Below a robot's wrist is a service opening, 58 × 40 mm, through which the motor's plugs are reached. Please design its lid.

The opening is centred on a flat machined pad, 90 × 58. Four blind M3 holes, threaded 7 deep, lie on a 72 × 42 rectangle about the same centre. A foam seal lies in a recess 65 × 47 and 1 deep round the opening, and stands 0.5 proud until the lid closes it.

The pad is 64 mm from the wrist's pitch axis, its centre 6 mm behind it. The wrist swings past a fork whose floor is 103 mm from that axis, and lid and screw heads must clear it. The lid carries no load but the seal's pressure and the odd knock. It has to keep out dust and splashes, and survive repeated removal. Quantity: 400 a year.

A flat pad and a seal in its own recess need only a flat plate. I cut it by laser from 2 mm 5052 aluminium, tumble the edges and paint it.

The plate is 88 × 56 with 8 mm corners, so it stays just inside the pad. It overlaps the recess by 11.5 mm at the ends and 4.5 mm at the sides, and closes metal to metal. The foam's squeeze is therefore set by the recess and not by how hard the screws are turned.

Four 3.4 mm holes clear the M3 screws. They lie outside the seal and the threads under them are blind, so no water can follow a thread inward.

The farthest corner of the plate is √(50² + 66²) = 83 mm from the pitch axis, about 20 mm clear of the fork's floor. There is no need to sink the screw heads.

The model, in CadQuery:

```python
"""Wrist cover."""

import cadquery as cq

CLEAR = {3: 3.4, 4: 4.5, 5: 5.5, 6: 6.6, 8: 9, 12: 13.5}
HATCH = (88, 56)
HATCH_SCREWS = (72, 42)
HATCH_THICK = 2


result = (
    cq.Workplane("XY")
    .rect(*HATCH)
    .extrude(HATCH_THICK)
    .edges("|Z")
    .fillet(8)
    .cut(
        cq.Workplane("XY")
        .rarray(*HATCH_SCREWS, 2, 2)
        .circle(CLEAR[3] / 2)
        .extrude(HATCH_THICK)
    )
)
```
